A wheelchair's driven wheel needs a tyre that can't puncture. It runs at walking pace in hospital corridors and on wet ramps, carries 1,500 N and passes on up to 30 N m. The outside diameter is 170 mm.

It sits in a channel in an aluminium wheel. From the middle plane, the channel's sides stand at ±21.5 at the rim, which is 140 across, and lean in by 3° toward a floor of 118. The floor's corners have a 2 mm radius. Outside the channel the rim runs on at 140 across to ±24, then rounds off to its side faces at ±25. On one side six lugs, 4 wide on top, rise from the floor to radius 62. A ramp brings them to full height at 17.5 from the middle plane, and they run on to the channel's side.

The chair often turns almost on the spot, so the tyre should scrub little. The fork's legs are about 50 mm from the middle plane on each side. Yearly need: 5,000.

With no air inside, the rubber itself must give, so natural rubber fills the channel and stands 26 mm deep under the crown. It is moulded and cured directly on the primed wheel. The bond sees 30 / 0.059 = 510 N over about 15,500 mm², or 0.03 MPa, and the six lugs key the rubber as well.

The tyre is 47 wide, but its crown has a 35 mm radius and falls about 9 mm to the edges. It touches the floor on a narrow band, which reduces scrub in tight turns.

For wet ramps the tread has 54 equal pitches of fine grooves. They are 1.2 to 1.5 deep and run across the crown, with short ticks beside them. Their walls slope at 25°, so the rubber leaves the mould without tearing. On the shoulders the grooves rise to 0.2 deep and taper out.

The part in build123d (millimetres):

```python
"""Tyre."""

import math
from build123d import *
from build123d.topology import SkipClean

LEAD_IN = 0.5
TYRE_R = 85
TYRE_HALF = 23.5
CROWN_R = 35
SIDEWALL_Z = 23
SIDE_RIB_R = 75
CROWN_SEAM_W, CROWN_SEAM_H = 0.4, 0.2  # the mould's seam round the crown
TREAD_PITCHES = 54
TREAD_TURN = 1.4
INNER_TICK, OUTER_TICK = (1.3, 3), (3.6, 11.7)
TICK_REACH = (1.8, 1.4)  # the inner and the outer tick, so many degrees each way
MIDDLE_GROOVE = ((2.2, 5.6), (3, 8.5), OUTER_TICK)
OUTER_GROOVE = ((3.9, 14.2), (4.3, 18), (4.4, 21.8))
SHOULDER_GROOVE_Z = 16.3
GROOVE_W, GROOVE_DEPTH, GROOVE_DRAFT = 1.4, 1.2, 25
TICK_DEPTH, SHOULDER_DEPTH = 1.3, 1.5
TIP_DEPTH = 0.2  # on the shoulder the floors rise to this, so that the grooves taper out to a width of 0.5
RIM_R = 70
SEAT_R = 59
SEAT_Z, SEAT_DRAFT = 21.5, 3
LUG_R, LUG_W, LUG_Z, LUG_FLANK = 62, 4, 17.5, 45  # under each of the six screws that hold the wheel's cover, a lug stands up from the channel's floor and keys the tyre
SCREWS = 6


def polar(r, degrees):
    return r * math.cos(math.radians(degrees)), r * math.sin(math.radians(degrees))


def lean(height, degrees):
    """How far a drafted wall of that height leans."""
    return height * math.tan(math.radians(degrees))


def broken(corners):
    """An outline with its corners broken. A corner is (r, z), (r, z, "C", chamfer) or (r, z, "R", radius).
    Gives (point, via) pairs; via is the middle of the arc that ends at the point, or None."""
    path = []
    for k, (r, z, *cut) in enumerate(corners):
        at = Vector(r, z)
        if not cut or k in (0, len(corners) - 1):
            path.append((at, None))
            continue
        back, on = ((Vector(*corners[k + way][:2]) - at).normalized() for way in (-1, 1))
        half = math.radians(back.get_angle(on)) / 2
        kind, size = cut
        leg = size if kind == "C" else size / math.tan(half)
        via = at + (back + on).normalized() * (size / math.sin(half) - size) if kind == "R" else None
        path += [(at + back * leg, None), (at + on * leg, via)]
    return path


def half_section(corners):
    """The sketch from which a round piece is revolved about z."""
    path = broken(corners)
    with BuildSketch(Plane.XZ) as section:
        with BuildLine():
            for (start, _), (end, via) in zip(path, path[1:] + path[:1]):
                if via is not None:
                    ThreePointArc(start, via, end)
                elif (end - start).length > 1e-6:
                    Line(start, end)
        make_face()
    return section.sketch


TREAD_R = TYRE_R - CROWN_SEAM_H
SEAT_ROOT_Z = SEAT_Z - lean(RIM_R - SEAT_R, SEAT_DRAFT)
SHELL_SEAT = [(RIM_R, -SEAT_Z), (SEAT_R, -SEAT_ROOT_Z, "R", 2), (SEAT_R, SEAT_ROOT_Z, "R", 2), (RIM_R, SEAT_Z)]


def crown(z):
    """The tread's radius at station z."""
    return TREAD_R - CROWN_R + math.sqrt(CROWN_R**2 - z**2)


def make_lug():
    """One of the wheel's lugs, on +x, to be cut from the tyre; it runs out in a ramp."""
    foot = SEAT_R - 1.5
    high = LUG_R - foot
    with BuildPart() as lug:
        with BuildSketch(Plane.XY.offset(SEAT_Z)):
            with Locations((foot, 0)):
                Trapezoid(LUG_W + 2 * lean(high, LUG_FLANK), high, 90 - LUG_FLANK, rotation=-90, align=(Align.CENTER, Align.MIN))
        extrude(amount=LUG_Z - high - SEAT_Z)
        split(bisect_by=Plane((LUG_R, 0, LUG_Z), z_dir=(-1, 0, 1)))
    return lug.part


def make_tyre_body():
    lug, seam = make_lug(), CROWN_SEAM_W / 2
    side = [(RIM_R, SEAT_Z), (RIM_R, SIDEWALL_Z), (SIDE_RIB_R - LEAD_IN, SIDEWALL_Z), (SIDE_RIB_R, TYRE_HALF), (crown(TYRE_HALF), TYRE_HALF)]
    with BuildPart() as body:
        with BuildSketch(Plane.XZ):
            with BuildLine():
                Polyline(*side)
                ThreePointArc(side[-1], (crown(TYRE_HALF / 2), TYRE_HALF / 2), (crown(seam), seam))
                Polyline((crown(seam), seam), (TYRE_R, seam / 2), (TYRE_R, 0))
                mirror(about=Plane.XZ)
                Line((RIM_R, -SEAT_Z), side[0])
            make_face()
        revolve(axis=Axis.Z)
        revolve(half_section(SHELL_SEAT), Axis.Z)
        with PolarLocations(0, SCREWS):
            add(lug, mode=Mode.SUBTRACT)
    return body.part


def on_tread(angle, z, depth=0):
    """A place on the tread, or that deep under it."""
    core = Vector(polar(TREAD_R - CROWN_R, angle))
    return core + (Vector(*polar(crown(z), angle), z) - core) * (1 - depth / CROWN_R)


def groove_outline(length, width, bow):
    """A round-ended slot along x, its middle bowed that far toward +y."""
    with BuildSketch() as outline:
        with BuildLine():
            ways = [((-s * length / 2, s * width / 2), (0, bow + s * width / 2), (s * length / 2, s * width / 2)) for s in (1, -1)]
            sides = [ThreePointArc(*way) if bow else Line(way[0], way[-1]) for way in ways]
            for side, other in zip(sides, sides[::-1]):
                Spline(side @ 1, other @ 0, tangents=(side % 1, other % 0), tangent_scalars=(2, 2))
        make_face()
    return outline.sketch


def make_groove(way, start_depth, end_depth):
    """A groove with sloping walls: straight between two places on the tread, or an arc through three."""
    start, end = on_tread(*way[0], start_depth), on_tread(*way[-1], end_depth)
    middle = way[1] if len(way) == 3 else [(a + b) / 2 for a, b in zip(*way)]
    run, up = (end - start).normalized(), on_tread(*middle) - on_tread(*middle, 1)
    floor = Plane((start + end) / 2, x_dir=run, z_dir=up - run * up.dot(run))
    bow = floor.to_local_coords(on_tread(*middle)).Y if len(way) == 3 else 0
    sections = [floor.offset(high) * groove_outline((end - start).length, GROOVE_W + 2 * lean(high - GROOVE_DEPTH, GROOVE_DRAFT), bow)
                for high in (0, start_depth + LEAD_IN)]
    with BuildPart() as groove:
        loft(sections)
    return groove.part


def make_tread_pitch():
    """The grooves of one pitch, on +x; its two halves are the same, turned end for end."""
    tip_angle, tip_z = OUTER_GROOVE[-1]
    between = tip_angle - 180 / TREAD_PITCHES
    centre = make_groove(([-v for v in INNER_TICK], INNER_TICK), GROOVE_DEPTH, GROOVE_DEPTH)
    half = [make_groove(MIDDLE_GROOVE, GROOVE_DEPTH, GROOVE_DEPTH), make_groove(OUTER_GROOVE, GROOVE_DEPTH, TIP_DEPTH),
            make_groove(((between, SHOULDER_GROOVE_Z), (between, tip_z)), SHOULDER_DEPTH, TIP_DEPTH)]
    ticks = [make_groove(((angle - reach, z), (angle + reach, z)), TICK_DEPTH, TICK_DEPTH) for (angle, z), reach in zip((INNER_TICK, OUTER_TICK), TICK_REACH)]
    with BuildPart() as pitch:
        add(centre)
        with Locations(Rot(0, 0, 0), Rot(180, 0, 0)):
            add(half + ticks)
    return pitch.part


body, pitch = make_tyre_body(), make_tread_pitch()
with BuildPart() as tyre:
    add(body)
    with SkipClean(), PolarLocations(0, TREAD_PITCHES, TREAD_TURN):
        add(pitch, mode=Mode.SUBTRACT)

result = tyre.part
```
